This is the swinging link of a lunch box clip, 200,000 a year. It turns in a bracket on the end wall, 17 mm wide with a 2.7 mm bore, and carries a finger lever 19 mm wide, also with a 2.7 mm bore, which must stay on for good.

Take the bracket's bore as datum; the wall is 1.35 mm inboard of it. With the clip shut and unloaded, the lever's bore lies 20.8 mm above and 7.75 mm inboard. The link has to pass round the lid's edge, which reaches 3.6 mm outboard between 6.5 and 10 mm up, and then over a ridge 17.6 mm up. Open, it hangs down against the wall. It pulls with 60 N when shut and up to 130 N while closing, and should act as the clip's spring. It goes through the dishwasher.

A single bent wire can be pivot, link and spring. Each leg has three runs, 9.5, 15.5 and 15.5 mm long from corner to corner: the first hangs along the wall, a 41-degree bend takes the second about 2 mm clear of the lid's edge, and a sharper bend brings the third in over the ridge.

The sharper bend lies 13.8 mm off the line of pull. At 130 N each leg sees 65 N x 13.8 mm / 1.36 mm³, times 1.4 for the tight bend, or about 930 MPa. So I use spring-hard 301 stainless, which springs back from about 1350, in 2.4 mm wire; 2.0 mm would reach over 1500.

The legs are 24 mm apart between centres. Their ends turn in by 6.5 mm and enter the lever 4 mm from each side, so the legs spread by 4 mm each to fit it and then hold it. All bends are R3, for one tool on the wire former. The ends are chamfered 0.3 mm.

The model, in FreeCAD:

```python
"""Bail. Hangs from its middle bar, which lies on the y axis."""

import math
import FreeCAD as App
import Part
from FreeCAD import Vector

WIRE, BAIL_WIDTH, WIRE_R = 2.4, 24, 3
LEGS, LEG_SLANTS = (9.5, 15.5, 15.5), (0, 41, 140)  # the three straights of a leg, and their angles from plumb
PIN_LENGTH, PIN_CHAMFER = 6.5, 0.3  # inturned ends that carry the lever
LEG_POINTS = [Vector(0, 0, 0)]
for leg, slant in zip(LEGS, map(math.radians, LEG_SLANTS)):
    LEG_POINTS.append(LEG_POINTS[-1] - Vector(leg * math.sin(slant), 0, leg * math.cos(slant)))
REACH = LEG_POINTS[-1]  # from the bracket's pivot to the lever's bore


def bail_corners():
    """From end to end."""
    leg = [p - Vector(0, BAIL_WIDTH / 2, 0) for p in (*LEG_POINTS, REACH + Vector(0, PIN_LENGTH, 0))]
    return [*leg[::-1], *(Vector(p.x, -p.y, p.z) for p in leg)]


def rounded_path(points, radius):
    """Open wire through the points, with an arc at each inner corner."""
    edges = []
    start = points[0]
    for before, corner, after in zip(points, points[1:], points[2:]):
        back = (before - corner).normalize()
        ahead = (after - corner).normalize()
        half = back.getAngle(ahead) / 2
        setback = radius / math.tan(half)
        arc_start = corner + back * setback
        arc_middle = corner + (back + ahead).normalize() * (radius / math.sin(half) - radius)
        arc_end = corner + ahead * setback
        edges.append(Part.LineSegment(start, arc_start).toShape())
        edges.append(Part.Arc(arc_start, arc_middle, arc_end).toShape())
        start = arc_end
    edges.append(Part.LineSegment(start, points[-1]).toShape())
    return Part.Wire(edges)


corners = bail_corners()
path = rounded_path(corners, WIRE_R)

profile = Part.Wire([Part.Circle(corners[0], Vector(0, -1, 0), WIRE / 2).toShape()])
bail = path.makePipeShell([profile], True, False)
end_edges = [e for f in bail.Faces if isinstance(f.Surface, Part.Plane) for e in f.Edges]
bail = bail.makeChamfer(PIN_CHAMFER, end_edges)

result = bail
Part.show(result)
```
